- Top plate of a quadcopter's body: ties four arm roots together and carries an avionics shelf. 200 a year.
- Datum: body centre, nose toward −y.
- Arm roots: blocks below the plate on the four diagonals, 84 and 140 mm out. Each has a 6 mm dowel on the diagonal and an M4 thread 25 mm to either side.
- Each dowel pushes up to 1.7 kN along its arm.
- Frame posts, M4: (±24, −161), (±24, 139), (±121, ±24).
- Shelf posts, M3: (±60, ±42), (±36, ±68), (0, −140), (0, 118).
- A circuit board below the centre, 104 mm across its sockets, must lift out for service.
- Room: canopy walls 180 mm ahead, 158 mm behind and 140 mm to each side, with slanted corners 155 mm out.

The loads lie in the plate's own plane, so a flat sheet carries them. I take 2.5 mm 6061-T6: a dowel bears on it with 1,700/(6 × 2.5) = 113 MPa, well under yield.

Laser cutting gives the outline and windows without tooling. The eight dowel holes are reamed in a jig afterwards, because they set the arms' directions; the screw holes are plain clearance. Anodising protects it.

The middle window is 108 × 124 mm, so the 104 mm board comes up through it once turned square. Its corners have a 24 mm radius, and the centres of the nearest shelf posts lie 6 mm from its edge. Four smaller windows lie at nose, tail and sides. The outline, 262 × 322 mm, has slanted corners to stay inside the canopy.

The model, in build123d:

```python
"""Upper plate. The distribution board comes out through its middle window."""

import math
from build123d import *

ARM_ANGLES = (45, 135, 225, 315)
CLEAR = {3: 3.4, 4: 4.5, 6: 6.6}
PLATE_T = 2.5
PLATE_HALF = [(48, -172), (80, -131), (131, -80), (131, 80), (80, 131), (48, 150)]
BLOCK_BOLT = 25
DOWEL_HOLE = 6.1
BLOCK_RADII = (84, 140)
BRACKET_SCREW_X, BRACKET_SET_BACK = 24, 21
SIDE_SPACER = (121, 24)
PLATE_WINDOWS = [(0, 0, 108, 124, 24), (0, -112, 64, 40, 12), (0, 94, 56, 28, 10), (104, 0, 22, 36, 10), (-104, 0, 22, 36, 10)]  # x, y, width, length, corner
NOSE_Y = -182
TAIL_Y = 160
DECK_POSTS = [(60, 42), (-60, 42), (-60, -42), (60, -42), (0, -140), (0, 118), (36, 68), (-36, 68), (-36, -68), (36, -68)]


def polar(radius, angle):
    return radius * math.cos(math.radians(angle)), radius * math.sin(math.radians(angle))


def both_sides(half):
    """A closed outline from its +x half."""
    return [*half, *((-x, y) for x, y in reversed(half))]


def corners(x, y):
    return [(x, y), (-x, y), (-x, -y), (x, -y)]


def rounded_outline(points, radius):
    with BuildSketch() as sketch:
        Polygon(*points, align=None)
        fillet(sketch.vertices(), radius)
    return sketch.sketch


def windows(rows):
    for x, y, width, length, corner in rows:
        with Locations((x, y)):
            RectangleRounded(width, length, corner, mode=Mode.SUBTRACT)


def holes(points, d):
    with Locations(*points):
        Circle(d / 2, mode=Mode.SUBTRACT)


ROOT_BOLTS = [tuple(Vector(r, side * BLOCK_BOLT).rotate(Axis.Z, angle))[:2] for angle in ARM_ANGLES for r in BLOCK_RADII for side in (1, -1)]
ROOT_DOWELS = [polar(r, angle) for angle in ARM_ANGLES for r in BLOCK_RADII]
END_SPACERS = [(side * BRACKET_SCREW_X, y) for y in (NOSE_Y + BRACKET_SET_BACK, TAIL_Y - BRACKET_SET_BACK) for side in (1, -1)]
SIDE_SPACERS = corners(*SIDE_SPACER)
SPACERS = END_SPACERS + SIDE_SPACERS

with BuildPart() as part:
    with BuildSketch():
        add(rounded_outline(both_sides(PLATE_HALF), 8))
        holes(ROOT_BOLTS + SPACERS, CLEAR[4])
        holes(ROOT_DOWELS, DOWEL_HOLE)
        holes(DECK_POSTS, CLEAR[3])
        windows(PLATE_WINDOWS)
    extrude(amount=PLATE_T)

result = part.part
```
